- Fixed pivot for a pair of levers inside an ultra-high-vacuum valve. It hangs from the underside of a 304L bonnet.
- Datum: the pivot axis. The bonnet's underside is 22.3 mm above it.
- The levers turn on a pin of 5.96 mm. They straddle the anchor with 5.4 mm between them.
- A 20 mm hole for the stem opens in the bonnet, centred 16 mm to the right.
- With the valve open, a link lies in the anchor's own plane: 13 mm wide, with its round lower end centred 14.2 mm right of the datum and 13.8 mm above it.
- Worst load, gate jammed at 7 bar: 2.94 kN down and 1.15 kN to the right. Opening reverses it at about nine tenths.
- No grease and no trapped gas; baked at 200 °C.
- The pivot must be true to the finished bonnet.
- 300 a year.

A single plate between the levers loads the pin evenly from both sides. It is laser cut from 5 mm 304L, which leaves 0.2 mm to each lever, and is welded to the bonnet by a fillet of 3 mm throat along each face. The joint's two ends stay open, so that no gas is trapped under the root. The 6 mm hole is left out of the laser cut, then drilled and reamed after welding, placed from the finished bonnet: the weld's pull would move an earlier hole, and a reamer follows the hole it finds.

The plate is 16 mm wide, and its root is set 5 mm to the left of the pivot. Straight up, the root would reach 2 mm over the stem hole, and the plate would touch the link when the valve is open.

The lean also helps the strength. The sideways push bends the root by 1.15 kN × 22.3 mm = 25.6 N·m, and the downward pull takes back 2.94 kN × 5 mm = 14.7 N·m. The remaining 10.9 N·m on 213 mm³ is 51 MPa. With 37 MPa of direct pull that makes 88 MPa. The two fillets are stressed less, having 96 mm² and 256 mm³ against the plate's 80 mm² and 213 mm³.

In the hole the pin bears with 3.16 kN/(6 × 5 mm) = 105 MPa, below the 170 MPa yield of 304L.

The part in build123d (millimetres):

```python
"""Anchor, drawn lying flat: the pivot axis is z, up is +y and right is +x."""

from build123d import *

CASE_H = 282
LID_T = 12
RECESS_H = 1.3
BONNET_Z = CASE_H + LID_T
PIVOT = Vector(-46, 273)
LINK_T = 5
ANCHOR_R = 8
PIN_D = 6
CUT = Mode.SUBTRACT

root = BONNET_Z + RECESS_H - PIVOT.Y
with BuildPart() as anchor:
    with BuildSketch():
        Circle(ANCHOR_R)
        Polygon((-ANCHOR_R, 0), (ANCHOR_R, 0), (3, root), (-13, root), align=None)
        Circle(PIN_D / 2, mode=CUT)
    extrude(amount=LINK_T)

result = anchor.part
```
